Design the driven pulley of a camera column's lift. A flat belt, 16 mm wide and 1.2 mm thick, comes from a 24 mm motor pulley.

- Reduction between 2.57 and 2.77, counted at the belt's middle: less and the motor cannot lift, more and the lift is slow.
- Shaft: 12 mm journal, 15.5 mm long from its lower end to a 15 mm shoulder. It has a 4 × 4 × 12 mm round-ended key standing 1.5 mm proud, and an M5 thread in its end.
- An 18 mm washer, 3.5 mm thick, clamps the pulley against the shoulder.
- From the shaft's end: a fixed plate lies 16 mm above, a cover 5 mm below. A guard surrounds the axis at 53 mm radius.
- Peak torque 6.7 N·m; belt tension 300 N a strand; 1,125 rpm.
- 40 a year.

A 66 mm rim gives (66 + 1.2) / (24 + 1.2) = 2.67, in the middle of the permitted range. The rim is 18 mm wide for the 16 mm belt. Its edges taper to 65.4 mm over 5 mm, a crown that keeps a flat belt centred.

The hub is 16 mm long on a 15.5 mm journal. It therefore stands 0.5 mm past the shaft's end, and the washer clamps the pulley instead of bottoming on the shaft. The washer sits in an 18.5 mm recess, 3 mm deep, which saves height above the cover. A 22 mm boss meets the shoulder and keeps the rim 1.5 mm below the fixed plate.

Turned 6061 is strong enough at the key: 6.7 N·m / 6 mm = 1,120 N over 8 × 1.5 mm is 93 MPa, against about 276 MPa yield. The bore is reamed and its keyway broached.

CAD program (CadQuery, mm):

```python
"""Spindle pulley; z = 0 is the hub's lower face, 0.5 mm below the shaft's end, and +z points up to the shoulder."""

import cadquery as cq

BASE_Z = 96
PULLEY_Z = 80
PULLEY_W = 18
PULLEY_SKIRT = 3
PULLEY_PROUD = 0.5
END_WASHER_D = 18
SPINDLE_PULLEY_D = 66
JOURNAL = 12
KEY_W = 4
KEY_OUT = 1.8


def turned(*points):
    """A body of revolution through points (diameter, z)."""
    profile = cq.Workplane("XZ").polyline([(d / 2, z) for d, z in points]).close()
    return profile.revolve(360, (0, 0), (0, 1))


def keyway(z0, z1, bore=JOURNAL):
    return (
        cq.Workplane("XY", origin=(0, 0, z0))
        .box(bore / 2 + KEY_OUT, KEY_W, z1 - z0, centered=(False, True, False))
    )


d = SPINDLE_PULLEY_D
hub = 22
top = BASE_Z - 0.5 - PULLEY_Z + PULLEY_PROUD

low, high, recess = -PULLEY_SKIRT, PULLEY_W - PULLEY_SKIRT, END_WASHER_D + 0.5

result = (
    turned((JOURNAL, 0), (recess, 0), (recess, low), (d - 0.6, low), (d, low + 5), (d, high - 5), (d - 0.6, high), (hub, high), (hub, top), (JOURNAL, top))
    .edges(cq.selectors.RadiusNthSelector(0)).chamfer(0.5)
    .faces(">Z").edges(cq.selectors.RadiusNthSelector(-1)).chamfer(0.3)
    .cut(keyway(0, top))
)
```
